This plate is the moving middle stage of a three-stage lifting column; 120 a year. Datum: centre of its foot, x right, z up.

- Behind: four rail carriages at x = ±38, z = 34 and 146, M3 threads on 25 × 20 mm.
- In front: two rails, 15 wide and 300 long, at x = ±38, M3 every 40 mm from z = 14.
- A pinion, 22 mm over its tips and 14 wide, turns on a 6 × 40 mm pin at x = 64, z = 146, in the plate's mid-plane. It meshes with racks before and behind.
- Lift nut's bracket, in front: two M6 at x = ±6.5, z = 167.
- Stop block, behind: two M5 at x = ±9, z = 50. Flag pin: 3 mm, x = −71, z = 40.
- Cover: 166 mm between its walls, M3 at z = 35, 95, 190 and 280. Collar on top, at z = 304: M3 at x = ±60.

Load: 72 N m forward tilt, 830 N lift.

Two rail systems bolt to opposite faces, so flatness matters most. I mill the plate from ground 6061-T6, 166 × 304 × 12 mm.

The carriage screws go in from the front, their heads sunk 5.5 mm in counterbores that pass beside the rails. The bracket's M6 screws come from the back, sunk 6 mm. The pinion runs in a window 14.6 × 32 mm that opens to both faces, so it reaches both racks. Its pin slides into a blind bore from the right edge, 41 mm deep, and has metal on both sides of the window; the cover's wall then shuts it in.

The weakest section crosses that window and a row of carriage screws. With every hole taken out at full depth, 119 mm of width is left. Bending is then 72,000 / (119 × 12² / 6) = 25 MPa, far below the alloy's yield of about 275. Edge and top threads take cover and collar.

CAD program (FreeCAD, mm):

```python
"""Middle plate. x and z run from the centre of its foot, but y is the whole machine's: the front face lies at y = 332, the back at 344, and the foot's centre at 338."""

import FreeCAD as App
import Part
from FreeCAD import Vector

SIDES = (-1, 1)
FOOT_H, BASE_T = 30, 15
DECK = FOOT_H + BASE_T
STAGE_L = 304
STAGE_STEP = 10
COLUMN_HALF, COLUMN_BACK = 96, 375
COVER_WALL = 3
RAIL_L, RAIL_X, RAIL_H, RAIL_PITCH = 300, 38, 16, 40
BLOCK_L, BLOCK_HOLES, BLOCK_SPAN = 42, [(x, z) for x in (-12.5, 12.5) for z in (-10, 10)], 112
PLATE_T = (15, 12, 12)  # stage plates
STAGE_HALF = [COLUMN_HALF - k * STAGE_STEP for k in range(3)]
STAGE_BACK = [COLUMN_BACK - sum(PLATE_T[:k]) - k * RAIL_H for k in range(3)]
PLATE_FACE = [back - t for back, t in zip(STAGE_BACK, PLATE_T)]
PLATE_MID = [back - t / 2 for back, t in zip(STAGE_BACK, PLATE_T)]
STAGE_Z = (DECK, 180, 328)
RAIL_HOLES = [(k - 3.5) * RAIL_PITCH for k in range(8)]
RAIL_Z = STAGE_L - RAIL_L / 2
BLOCK_Z = [[z + STAGE_L - 2 - BLOCK_L / 2 - drop for drop in (0, BLOCK_SPAN)] for z in STAGE_Z[:2]]
COVER_SCREWS_Z, COLLAR_SCREW_X = (35, 95, 190, 280), 60  # column fixings
RACK_W = 14
RACK_X = 64
PINION_Z, PIN_D, PIN_L = BLOCK_Z[0][0], 6, 40
STOP_H = 20
STOP_Z = 240
STOP_SCREWS_X = (-9, 9)
SWITCH_X = -71
FLAG_Z = 40
FLAG_D = 3
NUT_Z = 331
NUT_FLANGE_T = 6
BRACKET_H = 20
BRACKET_SCREWS_X = (-6.5, 6.5)
BRACKET_Z = NUT_Z + NUT_FLANGE_T
COARSE = {3: 0.5, 4: 0.7, 5: 0.8, 6: 1.0, 8: 1.25, 10: 1.5}
CLEARANCE = {3: 3.4, 4: 4.5, 5: 5.5, 6: 6.6, 8: 9}
COUNTERBORE = {3: 6.5, 4: 8, 5: 10, 6: 11}
UP = Vector(0, 0, 1)
RIGHT = Vector(1, 0, 0)
FORE = Vector(0, -1, 0)
AFT = Vector(0, 1, 0)


def site(point, out=UP):
    """A place on a face, its z pointing out of the material."""
    return App.Placement(Vector(*point), App.Rotation(UP, out))


def block(x0, x1, y0, y1, z0, z1):
    return Part.makeBox(x1 - x0, y1 - y0, z1 - z0, Vector(x0, y0, z0))


def sink(shape, points, out, steps):
    """Cuts the same stepped hole at each point; steps are (diameter, depth) from the mouth down."""
    section = [Vector(0, 0, 0)] + [Vector(d / 2, 0, -z) for d, z in steps]
    if steps[-1][0]:
        section.append(Vector(0, 0, -steps[-1][1]))
    section.append(section[0])
    tool = Part.Face(Part.makePolygon(section)).revolve(Vector(0, 0, 0), UP, 360)
    return shape.cut([tool.transformed(site(p, out).toMatrix()) for p in points])


def drilled(shape, points, out, d, depth, blind=False):
    return sink(shape, points, out, [(d, 0), (d, depth), *([(0, depth + 0.3 * d)] if blind else [])])


def tap_drill(d, pitch):
    return round((d - pitch) * 10 + 0.01) / 10


def tapped(shape, points, out, d, depth):
    """A blind thread, with its tap drill run on three pitches."""
    pitch = COARSE[d]
    core, bore = tap_drill(d, pitch), depth + 3 * pitch
    return sink(shape, points, out, [(d, 0), (d, depth), (core, depth), (core, bore), (0, bore + 0.3 * core)])


def counterbored(shape, points, out, d, seat, depth):
    return sink(shape, points, out, [(COUNTERBORE[d], 0), (COUNTERBORE[d], seat), (CLEARANCE[d], seat), (CLEARANCE[d], depth)])


# cover screws in the edges, rails on the front, blocks on the back
half = STAGE_HALF[1] - COVER_WALL
plate = block(-half, half, PLATE_FACE[1], STAGE_BACK[1], 0, STAGE_L)
for s in SIDES:
    plate = tapped(plate, [(s * half, PLATE_MID[1], z) for z in COVER_SCREWS_Z], Vector(s, 0, 0), 3, 8)
plate = tapped(plate, [(s * RAIL_X, PLATE_FACE[1], RAIL_Z + z) for s in SIDES for z in RAIL_HOLES], FORE, 3, 7.5)
plate = tapped(plate, [(s * COLLAR_SCREW_X, PLATE_MID[1], STAGE_L) for s in SIDES], UP, 3, 10)
plate = counterbored(plate, [(s * RAIL_X + x, PLATE_FACE[1], z + dz - STAGE_Z[1]) for s in SIDES for z in BLOCK_Z[0] for x, dz in BLOCK_HOLES], FORE, 3, 5.5, PLATE_T[1])

pinion = PINION_Z - STAGE_Z[1]
window_half = (RACK_W + 0.6) / 2
window = block(RACK_X - window_half, RACK_X + window_half, PLATE_FACE[1], STAGE_BACK[1], pinion - 16, pinion + 16)
window = window.makeFillet(3.5, [e for e in window.Edges if e.BoundBox.YLength > 1])
plate = plate.cut(window)
plate = drilled(plate, [(half, PLATE_MID[1], pinion)], RIGHT, PIN_D, PIN_L + 1, blind=True)  # the cover shuts the pin in
plate = counterbored(plate, [(x, STAGE_BACK[1], BRACKET_Z + BRACKET_H / 2 - STAGE_Z[1]) for x in BRACKET_SCREWS_X], AFT, 6, 6, PLATE_T[1])
plate = drilled(plate, [(x, STAGE_BACK[1], STOP_Z - STOP_H / 2 - STAGE_Z[1]) for x in STOP_SCREWS_X], AFT, 5, PLATE_T[1])
plate = drilled(plate, [(SWITCH_X, STAGE_BACK[1], FLAG_Z)], AFT, FLAG_D, PLATE_T[1])

result = plate
Part.show(result)
```
